A stirrup under the right heel joins the wearer's shoe to an exoskeleton's foot frame. The frame stands on the inner side only.

Positions are forward and up from the floor point under the ankle; depths are from the plane between the legs.

- Frame: face at 54 mm, M4 screws at (−32, 24) and (−44, 17).
- Shoe: sole 6 mm above the floor, middle at 103 mm deep. Frame, straps and shoe together need 92 mm between the sides.
- Below lies a 3 mm rubber tread.
- Outer side: one M4 strap pivot at (−32, 24), with its head toward the outside.
- Standing: 785 N, straight through to the floor.
- Foot lifted: 360 N down at the shoe's middle, as the ankle drive's 60 N m acts on heel and toe, 168 mm apart.
- Screw heads must not catch on the other leg.
- Dry floors indoors; 20 a year.

Sole and tread leave 3 mm, so the thickness is settled and the material has to provide the strength. Standing loads only squeeze the plate. With the foot lifted it is a cantilever from the inner side: 360 × (103 − 52.5) = 18.2 N m. On a section 40 × 3 mm that is 303 MPa, and more across the lower screw hole, too near the yield of plain sheet steel.

I use 42CrMo4, laser-cut flat, bent soft to a U with 6 mm inside radii, then hardened and tempered. Bending after hardening would risk cracks.

The sides stand at 51 and 149 mm, outside to outside, which gives the 92 mm between them. Both ears have the same sloping outline, so the cut is simple. The inner one has two holes and the outer one only the strap's. All are countersunk from outside to keep the heads flush. Paint protects the steel.

The model, in build123d:

```python
"""Right heel support."""

from math import acos, sin, tan
from build123d import *

OUTER = 60
CLEAR = {2: 2.2, 3: 3.4, 4: 4.5, 5: 5.5, 6: 6.6}
SUNK_HEAD = 2.24
HUB_Z = (54, 63)
TREAD_T = 3
SUPPORT_T = 3
SUPPORT_BEND = 6
SUPPORT_INNER = HUB_Z[0] - SUPPORT_T
HEEL_PIVOT = (-32, 24)
HEEL_SCREW = (-44, 17)
TOE_PIVOT = (119, 26)
TOE_SCREW = (127, 17)
SUPPORTS = {"heel": dict(x=(-63, -23), outer=149, ear=[(-63, 17, 4), (-27, 44, 12), (-16, 27, 8)], holes=[HEEL_PIVOT, HEEL_SCREW], tread=(-63, -23)),
            "toe": dict(x=(110, 140), outer=168, ear=[(108, 36, 10), (129, 36, 9)], holes=[TOE_PIVOT, TOE_SCREW], tread=(102, 142))}
ADD, CUT, KEEP = Mode.ADD, Mode.SUBTRACT, Mode.INTERSECT


def outline(points):
    """A face through corners (x, y) or (x, y, radius)."""
    corners, edges = [], []
    for before, here, after in zip(points[-1:] + points[:-1], points, points[1:] + points[:1]):
        p = Vector(*here[:2])
        a, b = (Vector(*before[:2]) - p).normalized(), (Vector(*after[:2]) - p).normalized()
        if len(here) == 2:
            corners.append([p])
            continue
        half, r = acos(a.dot(b)) / 2, here[2]
        corners.append([p + a * (r / tan(half)), p + (a + b).normalized() * (r / sin(half) - r), p + b * (r / tan(half))])
    for corner, following in zip(corners, corners[1:] + corners[:1]):
        if len(corner) == 3:
            edges.append(Edge.make_three_point_arc(*corner))
        edges.append(Edge.make_line(corner[-1], following[0]))
    face = Face(Wire(edges))
    return face if face.normal_at().Z > 0 else outline(points[::-1])


def oblong(x0, x1, y0, y1, *radius):
    return outline([(x0, y0, *radius), (x1, y0, *radius), (x1, y1, *radius), (x0, y1, *radius)])


def slab(sketch, z0, z1, mode=ADD):
    extrude(Pos(0, 0, z0) * sketch, amount=z1 - z0, dir=(0, 0, 1), mode=mode)


def bosses(points, d, z0, z1, mode=ADD):
    with Locations(*[(x, y, (z0 + z1) / 2) for x, y in points]):
        Cylinder(d / 2, abs(z1 - z0), mode=mode)


def holes(points, d, z0=-200, z1=200):
    bosses(points, d, z0, z1, CUT)


def countersinks(points, d, z, way=1, depth=None):
    """90 degree cones, d across at z, in a face that looks along way."""
    depth = depth or d / 2 - 1
    with Locations(*[Plane((x, y, z - way * depth / 2), z_dir=(0, 0, way)) for x, y in points]):
        Cone(d / 2 - depth, d / 2, depth, mode=CUT)


def left_hand(piece):
    with BuildPart() as left:
        add(piece.mirror(Plane.XY))
    return left.part


def support_ear(kind):
    """Corners of a sole support's upturned end, from the top of its bend."""
    (x0, x1), root = SUPPORTS[kind]["x"], TREAD_T + SUPPORT_T + SUPPORT_BEND
    return [(x0, root), *SUPPORTS[kind]["ear"], (x1, root)]


side = "right"
kind = "heel"

support = SUPPORTS[kind]
(x0, x1), outer = support["x"], support["outer"]
with BuildPart() as piece:
    with BuildSketch(Plane.YZ):
        add(oblong(TREAD_T, 80, SUPPORT_INNER, outer, SUPPORT_BEND + SUPPORT_T))
        add(oblong(TREAD_T + SUPPORT_T, 90, SUPPORT_INNER + SUPPORT_T, outer - SUPPORT_T, SUPPORT_BEND), mode=CUT)
    extrude(amount=200, both=True)
    slab(outline([(x0, 0), *support_ear(kind), (x1, 0)]), 0, outer, KEEP)
    holes(support["holes"], CLEAR[4], 0, OUTER)
    holes(support["holes"][:1], CLEAR[4])
    countersinks(support["holes"], 4 * SUNK_HEAD, SUPPORT_INNER, -1)
    countersinks(support["holes"][:1], 4 * SUNK_HEAD, outer)

result = piece.part if side == "right" else left_hand(piece.part)
```
